In a robot's wrist a short shaft takes a belt's drive to a mitre gear. Distances run along it from the wrist's centre, where a Ø14 shaft crosses. The gear (bore 14) has its back at 32 and a 0.3 mm shim behind it; a 15 × 26 × 7 lip seal lies from 34.5 to 41.5; bearings 15 × 28 × 7 lie from 43.5 to 50.5 and from 62 to 69; the pulley (bore 14, 13 long) is centred at 80.5, and a cover closes the space at 90. Gear and pulley have keyways for 5 × 5 × 10 keys. The shaft passes on 3.8 N m at peak, at up to 5,000 rpm, with a belt pull of about 200 N. The gears' mesh must stay even. 1,000 shafts a year.

Stress does not decide this shaft. At a key seat, where 11 mm of the 14 remain, 3.8 N m gives 16 × 3,800 / (π × 11³) = 15 MPa. Running true does, so plain C45 is turned from each end and both 15 mm journals, the gear's seat and its shoulder are ground in one holding.

The steps place every part. A Ø18 middle from 50.5 to 62 keeps the bearings apart. The first journal begins at 32.3 and forms the shoulder for shim and gear, so changing the shim sets the mesh. The second ends at 74, where the pulley stops.

Journals are 15.008 mm for a light press in the bearings; gear and pulley seats are 13.98, so both slide on over their keys. The shaft begins at 15, which leaves 8 mm to the crossing shaft, and ends at 87, 3 short of the cover.

The lip seal runs on the first ground journal. At 5,000 rpm the lip rubs at π × 0.015 × 5,000 / 60 = 3.9 m/s. That calls for at least 45 HRC, and plain C45 has less than 25: the lip would wear a groove and leak. So the journal is induction-hardened to 55 HRC from 33 to 43, between turning and grinding; the grinding then takes out any warp.

The seal can only come on from the gear's end, where the square edge at 32.3 stands 0.5 mm above the gear's seat and would cut the lip. A chamfer would use up the shim's shoulder. So the seal goes on before the keys, over a tapered fitting sleeve, 14 inside and 15.2 outside at its thick end, held against that shoulder. Its thin end closes in a rounded nose over the shaft's end, so that the lip meets no edge there either.

CAD program (build123d, mm):

```python
"""Bevel shaft."""

import math
from collections import namedtuple
from build123d import *

Seat = namedtuple("Seat", "on steps")  # a stepped bore, H7 where it is bored to size: (diameter, depth, lead-in chamfer)
Flat = namedtuple("Flat", "on outline height")  # a milled face: what stands on it within the outline (corners, or a diameter) is cut away
Slot = namedtuple("Slot", "on length depth")  # a gauge slot along x, with round ends


def polar(r, angle):
    return r * math.cos(math.radians(angle)), r * math.sin(math.radians(angle))


def above(z, on=Plane.XY, at=(0, 0)):
    """The face at height z of a plane, looking the same way."""
    return Plane(on.from_local_coords((*at, z)), on.x_dir, on.z_dir)


GAUGE = 5  # width of a gauge slot; this shaft has none
PITCH = {3: 0.5, 4: 0.7, 5: 0.8, 6: 1, 8: 1.25, 10: 1.5, 12: 1.75, 24: 1.5, 36: 1.5}  # coarse; plugs and glands are fine
Servo = namedtuple("Servo", "size corner flange pilot pilot_length pcd screw shaft shaft_length key stator brake length")
SERVO_400W = Servo(60, 5, 7, 50, 3, 70, 5, 14, 30, 5, 68, 98, 118)  # a 400 W motor; the key seats here use its shaft diameter, 14, and key width, 5
BEARING_6902 = (15, 28, 7)
JOURNAL_15 = 15.008 / 2  # under the lip seal, from 33 to 43, it is induction-hardened to 55 HRC before grinding
HUB_SEAT = 13.98 / 2
SHIM = (14, 20, 0.3)
BEVEL_BEARING_FROM = 43.5
MITRE_BACK = 32
MITRE_SHOULDER = MITRE_BACK + SHIM[2]
KEY_SEAT_DEEP = 3
BEVEL_SHAFT = [(0, 15), (6.5, 15), (HUB_SEAT, 15.5), (HUB_SEAT, MITRE_SHOULDER), (JOURNAL_15, MITRE_SHOULDER), (JOURNAL_15, BEVEL_BEARING_FROM + BEARING_6902[2]), (9, BEVEL_BEARING_FROM + BEARING_6902[2]), (9, 62), (JOURNAL_15, 62), (JOURNAL_15, 74), (HUB_SEAT, 74), (HUB_SEAT, 86.5), (6.5, 87), (0, 87)]
BEVEL_SHAFT_KEYS = (24, 80.5)
KEY_LENGTH = 10
CUT = Mode.SUBTRACT
ASIDE = Mode.PRIVATE


def closed(arcs):
    """A face from arcs (start, middle, end) and corner points, joined by straight lines."""
    edges = [Edge.make_three_point_arc(*arc) for arc in arcs if len(arc) == 3]
    edges += [Edge.make_line(a[-1], b[0]) for a, b in zip(arcs, arcs[1:] + arcs[:1]) if (a[-1] - b[0]).length > 1e-6]
    face = Face(Wire(edges))
    return face if face.normal_at().Z > 0 else -face


def rounded(corners, grow=0):
    """A polygon of corners (x, y) or (x, y, radius). An anticlockwise one can be grown all round."""
    points, arcs = [Vector(*c[:2]) for c in corners], []
    for k, corner in enumerate(corners):
        a, b = (points[k] - points[k - 1]).normalized(), (points[(k + 1) % len(points)] - points[k]).normalized()
        turn = math.atan2(a.cross(b).Z, a.dot(b))
        p = points[k] + Vector(a.Y + b.Y, -a.X - b.X) * (grow / (1 + a.dot(b)))
        r = corner[2] + grow * math.copysign(1, turn) if corner[2:] and corner[2] else 0
        leg = r * math.tan(abs(turn) / 2)
        arcs.append([p - a * leg, p + (b - a).normalized() * (math.hypot(r, leg) - r), p + b * leg] if r > 0 else [p])
    return closed(arcs)


def wrapped(circles, grow=0):
    """The outline drawn anticlockwise round circles (x, y, radius); a negative radius is a hollow."""
    circles = [(Vector(x, y), r + grow) for x, y, r in circles]
    leaves = [math.degrees(math.atan2((q - p).Y, (q - p).X) - math.acos((r - s) / (q - p).length)) for (p, r), (q, s) in zip(circles, circles[1:] + circles[:1])]
    arcs = []
    for k, (centre, r) in enumerate(circles):
        sweep_angle = (leaves[k] - leaves[k - 1]) % math.copysign(360, r)
        arcs.append([centre + Vector(*polar(r, leaves[k - 1] + share * sweep_angle)) for share in (0, 0.5, 1)])
    return closed(arcs)


def round_face(d, at=(0, 0)):
    return Pos(*at) * Face(Wire.make_circle(d / 2))


def pad(sketch, start, end, on=Plane.XY, draft=0, edge=0, mode=Mode.ADD):
    """Extrudes a sketch between two heights of a plane; it narrows by the draft, and its far edge is rounded."""
    way = Plane((0, 0, 0), z_dir=(0, 0, end - start))
    solid = Solid.extrude(sketch, (0, 0, end - start))
    if draft:
        solid = solid.draft(solid.faces().sort_by(Axis(way.origin, way.z_dir))[1:-1], way, draft)
    if edge:
        solid = solid.fillet(edge, solid.faces().sort_by(Axis(way.origin, way.z_dir))[-1].edges())
    solid = on.offset(start) * solid
    return solid if mode == ASIDE else add(solid, mode=mode)


def spin(profile, on=Plane.XY, mode=Mode.ADD):
    """Revolves a profile of (radius, height) or (radius, height, fillet) about a plane's normal."""
    solid = on * Solid.revolve(Plane.XZ * rounded(profile), 360, Axis.Z)
    return solid if mode == ASIDE else add(solid, mode=mode)


def drill_depth(holes):
    """How deep the drill's full diameter goes: past a blind thread or reamed length."""
    return holes.depth + {"tapped": 2 * PITCH.get(holes.d, 0), "reamed": 1}.get(holes.kind, 0)


def drill_size(holes):
    return holes.d - (PITCH[holes.d] if "tapped" in holes.kind else 0.2 * (holes.kind == "reamed"))


def machine(*features):
    """Cuts flats, slots, seats and holes, in the order given."""
    for feature in features:
        if isinstance(feature, Flat):
            pad(rounded(feature.outline) if isinstance(feature.outline, list) else round_face(feature.outline), 0, feature.height, feature.on, mode=CUT)
        elif isinstance(feature, Slot):
            pad(wrapped([(side * (feature.length - GAUGE) / 2, 0, GAUGE / 2) for side in (-1, 1)]), 1, -feature.depth, feature.on, mode=CUT)
        elif isinstance(feature, Seat):
            profile, top = [(0, 0)], 0
            for d, depth, lead in feature.steps:
                profile += [(d / 2 + lead, -top)] * bool(lead) + [(d / 2, -top - lead), (d / 2, -depth)]
                top = depth
            spin(profile + [(0, -top)], feature.on, CUT)
        else:
            head, sunk = feature.head or (feature.d, 0)
            profile = [(0, 1), (head / 2, 1), (head / 2, -sunk)] if sunk else [(0, 0)]
            profile += [(feature.d / 2, -sunk), (feature.d / 2, -feature.depth)]
            if drill_depth(feature) > feature.depth:
                profile += [(drill_size(feature) / 2, -feature.depth), (drill_size(feature) / 2, -drill_depth(feature))]
            add([spin(profile + [(0, -drill_depth(feature))], above(0, feature.on, spot), ASIDE) for spot in feature.spots], mode=CUT)


def key_outline():
    reach = (KEY_LENGTH - SERVO_400W.key) / 2
    return wrapped([(-reach, 0, SERVO_400W.key / 2), (reach, 0, SERVO_400W.key / 2)])


def key_seat(z, shaft=SERVO_400W.shaft):
    return Plane((shaft / 2 - KEY_SEAT_DEEP, 0, z), (0, 0, 1), (1, 0, 0))


def keyed_shaft(profile, keys, *features):
    with BuildPart() as shaft:
        spin(profile)
        for z in keys:
            pad(key_outline(), 0, SERVO_400W.key, key_seat(z), mode=CUT)
        machine(*features)
    return shaft.part


result = keyed_shaft(BEVEL_SHAFT, BEVEL_SHAFT_KEYS)
```
